- Separates the winding from the steel in one slot of a motor core.
- Slot, measured from the core's axis: floor at 24.2 mm. Each flank lies 1.5 mm from the centre line of a tooth, and those lines stand 7.5 degrees either side of the slot. Shoes close over the slot at 30.9 mm along each tooth and end 3.35 mm from the tooth's centre line.
- The steel is 12 mm high, with a 0.5 mm insulating plate on each end.
- Eleven wires, 0.59 mm over enamel, lie side by side along each flank and need almost its whole length. A second layer of ten lies on top of them. They enter through the mouth between the shoes.
- 500 V test; short peaks near 170 °C.
- Yearly need: 36,000.

Every tenth of a millimetre here is taken from the copper, so the liner is PPSU film of 0.125 mm. Eleven wires need 6.5 mm along the tooth, and a thicker film would not leave it.

A laser cuts the strip and it is creased hot over a form. Four creases, 0.25 mm inside radius, make a floor, two flanks and two lips. The lips run 1.4 mm under the shoes, so the outermost wire never touches steel. They stop 0.45 mm short of the shoes' edges, which keeps the mouth open for winding.

The liner is 13 mm long. It passes through both end plates and ends flush with their outer faces, so no stamped edge is bare where the wire turns the corner. It needs no fastening of its own: the coils shut it in.

CAD program (CadQuery, mm):

```python
"""Slot liner."""

from math import atan2, cos, degrees, hypot, radians, sin
import cadquery as cq

TEETH = 24
TOOTH_ANGLE = 360 / TEETH
STACK_H = 12  # pressed to this height: 98% steel, the rest bonding varnish
TOOTH_W = 3
SLOT_FLOOR_R = 24.2
SHOE_R = 30.9  # room for eleven turns side by side
PLATE_T = 0.5
LINER_T = 0.125
LINER_BEND, LINER_LIP = 0.25, 1.4
LINER_L = STACK_H + 2 * PLATE_T  # through both end insulators, so that no slot edge is bare


def polar(r, angle):
    return r * cos(radians(angle)), r * sin(radians(angle))


def turned(point, angle):
    """A point of the plane, turned about the axis."""
    return polar(hypot(*point), degrees(atan2(point[1], point[0])) + angle)


def slot_corners(inset=0.0):
    """Root and shoe corner of a slot that lies along +x, on its +y side, inset from the steel."""
    half, flank = TOOTH_ANGLE / 2, TOOTH_W / 2 + inset
    root_x = (SLOT_FLOOR_R + inset - flank * sin(radians(half))) / cos(radians(half))
    return turned((root_x, -flank), half), turned((SHOE_R - inset, -flank), half)


def liner_side(inset):
    """Root corner, shoe corner and lip end of the liner's +y side."""
    return [*slot_corners(inset), turned((SHOE_R - inset, -TOOTH_W / 2 - LINER_LIP), TOOTH_ANGLE / 2)]


steel, wire = ([(x, -y) for x, y in side[::-1]] + side for side in (liner_side(0), liner_side(LINER_T)))
liner = cq.Workplane("XY").polyline(steel + wire[::-1]).close().extrude(LINER_L)
for corners, radius in ((wire[1:-1], LINER_BEND), (steel[1:-1], LINER_BEND + LINER_T)):
    for x, y in corners:
        corner = cq.selectors.NearestToPointSelector((x, y, LINER_L / 2))
        liner = liner.edges("|Z").edges(corner).fillet(radius)

result = liner
```
